- Reaches round a table's edge and pulls a fluting machine down on to tops 15 to 35 mm thick.
- Datum: its hinge axis, level, 29 mm above the table top; "out" is away from the machine.
- Hinge: 5 mm rivet in a fork with an 8.6 mm gap; the fork's floor is 8.5 mm from the axis.
- Base to clear: deck edge 16 mm out and 18 mm above the table; rim 35 mm out and 3.5 mm high.
- Crank: from 46 mm out, it sweeps past 20 mm above the table.
- Screw: M8, upright under the hinge when clamped, with 42 mm between its pad's back and its wings. The pad is 7 mm high.
- Load: 1,500 N along the screw.
- 3,000 a year.

The arm has to pass outside the rim and under the crank, which makes it a deep C. The screw's line lies about 44 mm from the middle of its back, so 1,500 N bends it with 66 Nm.

The section is a 7 mm web with a 15 mm flange along the inside, about 17 mm deep in all. With some 4,250 mm⁴, the outer edge takes about 150 MPa. The bend near the hinge is estimated at 170 MPa and still needs a load test. Grey iron would leave little margin, so the arm is ductile iron, sand cast with the web in the parting plane.

The screw's boss runs from 76 to 91 mm below the hinge. With the pad backed against it, the pad's face is at 69 mm, a 40 mm top; screwed home it is at 42 mm, a 13 mm top.

Over about 30 mm the arm no longer swings in under the table and has to be slid on upright. The casting is tumbled, drilled, tapped and japanned.

CAD program (FreeCAD, mm):

```python
"""Clamp arm."""

from math import atan2, copysign, degrees, radians, tan

import FreeCAD as App
import Part
from FreeCAD import Vector

DRAFT = 1.5
RIVET_D = 5
WEB_W, FLANGE_W, NUT_D, NUT_ENDS = 7, 15, 15, (76, 91)


def edges_at(shape, y):
    """The edges that lie in the plane at y."""
    return [e for e in shape.Edges if abs(e.CenterOfMass.y - y) < 1e-5]


def drafted(corners, height, angle):
    """A solid from y = 0 to -height that narrows by the draft angle.

    Its corners are (x, z), or (x, z, radius) where they are rounded, counterclockwise.
    """
    inset = height * tan(radians(angle))
    points = [Vector(corner[0], 0, corner[1]) for corner in corners]
    sides, rims = [], []
    for i, point in enumerate(points):
        before = (point - points[i - 1]).normalize()
        after = (points[(i + 1) % len(points)] - point).normalize()
        turn = atan2(before.x * after.z - before.z * after.x, before.dot(after))
        rise_before = Vector(-before.z * inset, -height, before.x * inset)
        rise_after = Vector(-after.z * inset, -height, after.x * inset)
        if len(corners[i]) == 3:
            radius = copysign(corners[i][2], turn)
            start = point - before * (radius * tan(turn / 2))
            end = point + after * (radius * tan(turn / 2))
            centre = start + Vector(-before.z, 0, before.x) * radius
            slope = Part.makeLine(start, start + rise_before)
            sides.append(slope.revolve(centre, Vector(0, -turn, 0), degrees(abs(turn))))
            rims.append((start, start + rise_before, end, end + rise_after))
        else:
            top = point + rise_before - before * (inset * tan(turn / 2))
            rims.append((point, top, point, top))

    for i, (end, end_top, _, _) in enumerate(rims):
        _, _, start, start_top = rims[i - 1]
        sides.append(Part.Face(Part.makePolygon([start, end, end_top, start_top, start])))

    walls = Part.Compound(sides)
    caps = [Part.Face(Part.Wire(Part.sortEdges(edges_at(walls, y))[0])) for y in (0, -height)]
    return Part.Solid(Part.Shell(sides + caps))


def slab(corners, width, edge, angle=DRAFT):
    """A cast shape, drafted both ways from its parting plane, with rounded edges."""
    half = drafted(corners, width / 2, angle)
    half = half.makeFillet(edge, edges_at(half, -width / 2))
    return half.fuse(half.mirror(Vector(0, 0, 0), Vector(0, 1, 0))).removeSplitter()


def barrel(start, end, d, edge=0.8):
    """A round boss that lies in the parting plane; its ends are slightly domed, for draft."""
    dome = d / 2 * tan(radians(2 * DRAFT))
    section = [(start, 0), (end, 0), (end, 1), (end - dome, d / 2), (start + dome, d / 2), (start, 1), (start, 0)]
    face = Part.Face(Part.makePolygon([Vector(x, y, 0) for x, y in section]))
    boss = face.revolve(Vector(0, 0, 0), Vector(1, 0, 0), 360)
    rims = [e for e in boss.Edges if isinstance(e.Curve, Part.Circle) and abs(e.Curve.Radius - d / 2) < 1e-5]
    return boss.makeFillet(edge, rims)


def clamp_arm_casting():
    """The hinge is at the origin, and the screw lies along x."""
    inner, outer = NUT_ENDS[0] + 1, NUT_ENDS[1] - 0.5
    web = slab([(-7, -7, 6.5), (6, -7, 6), (4.5, 14.5, 30), (21, 40.5, 22), (inner + 1, 37, 24), (inner + 1, 2), (outer, 2), (outer, 51, 34),
                (15, 57, 34), (-7, 18, 30)], WEB_W, 1.5)
    flange = slab([(6.5, 13), (21.5, 38.5, 22), (inner, 35, 24), (inner, 2), (inner + 5.5, 2), (inner + 5.5, 40, 29), (18, 44.2, 27), (0.8, 16.5)], FLANGE_W, 1.5)
    return web.fuse(flange).removeSplitter().fuse(barrel(*NUT_ENDS, NUT_D)).removeSplitter()


rivet_hole = Part.makeCylinder((RIVET_D + 0.2) / 2, 10, Vector(0, -5, 0), Vector(0, 1, 0))
nut_hole = Part.makeCylinder(8 / 2, NUT_ENDS[1] - NUT_ENDS[0] + 2, Vector(NUT_ENDS[0] - 1, 0, 0), Vector(1, 0, 0))

result = clamp_arm_casting().cut(rivet_hole).cut(nut_hole).removeSplitter()
Part.show(result)
```
